A robot's towing gripper tilts 7 degrees each way about a cross axis, on two short pivot pins, and each pin needs a support on the gripper's steel base plate. The axis lies 17 mm above the plate's top; measured from the gripper's centre line, the plate's straight edge is at 66 mm, a sheet cover stands inside at 54 mm, and the fixed bearing's face is outside at 68.5 mm. Farther in, from 20.6 to 28.6 mm on each side, a steel cheek is welded to the base; it stands 39 mm high, right across the axis. The pin has a 12 mm shank for a press fit and passes on up to 1,300 N along the direction of travel, acting 73 mm from the centre line. Twenty supports a year are needed, and the two on a gripper must share one axis.

The support is a small upright plate, set so that the towing force runs along its length. It is 8 mm S235, laser-cut and welded to the base, which is steel too.

It is 36 mm long and 34 mm high, with the hole in the middle, 17 mm above the base. At the weld, 1,300 N x 17 mm over a section of 8 x 36 mm gives 13 MPa of bending. The force also acts 11 mm outside the plate's middle, which adds some twist, and the long foot helps there.

Its outer face is flush with the base's edge at 66 mm, so its inner face, at 58 mm, clears the cover by 4 mm. The top corners are rounded to 4 mm.

Welding would pull two finished holes out of line. Both are therefore bored and reamed to 12 mm after the supports and the cheeks are welded on. The cheeks bar the way from one support to the other, so each hole is worked from its outer side, both in one clamping on a turntable, which keeps them on one axis.

The laser cuts the hole at 10 mm, and the program draws it so. Cut at its finished 12 mm, it would leave no metal to bore true; at 10 mm there is 1 mm all round.

CAD program (build123d, mm):

```python
"""Trunnion lug. The origin is on the hole's axis, in one broad face: x along the direction of travel, y up, the base's top at y = -17."""

from build123d import *

CHASSIS_LOW, CHASSIS_T = 172, 8
CHASSIS_TOP = CHASSIS_LOW + CHASSIS_T
GRIPPER_T = 8
GRIPPER_GAP = 10
GRIPPER_LOW = CHASSIS_TOP + GRIPPER_GAP
GRIPPER_TOP = GRIPPER_LOW + GRIPPER_T
BAR_Z = 215
PIN_D = 12
PILOT_D = PIN_D - 2  # as the laser cuts it; bored and reamed to PIN_D after welding
PAD = (36, 20, 19)


def between(x0, y0, x1, y1, r=0, mode=Mode.ADD):
    """A rectangle from corner to corner, in the sketch at hand."""
    with Locations(((x0 + x1) / 2, (y0 + y1) / 2)):
        if r:
            RectangleRounded(abs(x1 - x0), abs(y1 - y0), r, mode=mode)
        else:
            Rectangle(abs(x1 - x0), abs(y1 - y0), mode=mode)


def holes(d, *places):
    """Round holes in the sketch at hand."""
    with Locations(*places):
        Circle(d / 2, mode=Mode.SUBTRACT)


def upright(width, d, *places):
    with BuildPart() as post:
        with BuildSketch() as outline:
            between(-width / 2, GRIPPER_TOP - BAR_Z, width / 2, BAR_Z - GRIPPER_TOP)
            fillet(outline.vertices().group_by(Axis.Y)[-1], 4)
            holes(d, *[(x, 0) for x in places])
        extrude(amount=-GRIPPER_T)
    return post.part


result = upright(PAD[0], PILOT_D, 0)
```
